A driverless tow tractor carries a 78 kg battery, 480 mm long, 500 wide and 260 high, and this part keeps it from sliding on the flat steel floor of the chassis. A separate clamp holds the battery down from above; its two 8 mm tie rods stand 278 mm to either side of the battery's centre, so nothing may reach further than 270 mm sideways there. Allow for a knock of 1 g in any level direction, 765 N, dry indoor air, a battery lowered in from above by hoist, and 120 pieces a year.

The battery must drop in easily and then stay put. One cross-shaped blank of 3 mm S235, laser-cut and bent up on four sides, does both; it is welded to the chassis floor and coated with it.

The inside is 488 × 508 mm, which leaves 4 mm all round the battery. Outside it is 514 mm wide, so it ends 17 mm short of each tie rod.

The lips rise to 45 mm. If the whole 765 N pushes at the top of the shorter lip, 467 mm long, the lever to the bend is 39 mm: 30 N m over 700 mm³ is 43 MPa.

The lips stop short of each other at the corners. That leaves the bends free and needs no corner welds. The inside bend radius is 3 mm.

The part in CadQuery (millimetres):

```python
"""Battery tray."""

import cadquery as cq

BATTERY_SIZE = (480, 500, 260)
TRAY_T = 3


def bent(plane, half, height, thickness, radius):
    """The section of a bent strip, from the half width of its middle line."""
    outer = radius + thickness
    return (
        cq.Workplane(plane)
        .moveTo(0, 0)
        .lineTo(half + thickness / 2 - outer, 0)
        .tangentArcPoint((outer, outer))
        .lineTo(half + thickness / 2, height)
        .lineTo(half - thickness / 2, height)
        .lineTo(half - thickness / 2, outer)
        .tangentArcPoint((-radius, -radius))
        .lineTo(0, thickness)
        .mirrorY()
    )


x, y = (size / 2 + 1.5 * TRAY_T + 1 for size in BATTERY_SIZE[:2])
tray = cq.Workplane("XY")
for plane, half, length in (("XZ", x, y), ("YZ", y, x)):
    tray = tray.union(bent(plane, half, 45, TRAY_T, TRAY_T).extrude(length - 4 * TRAY_T, both=True))

result = tray
```
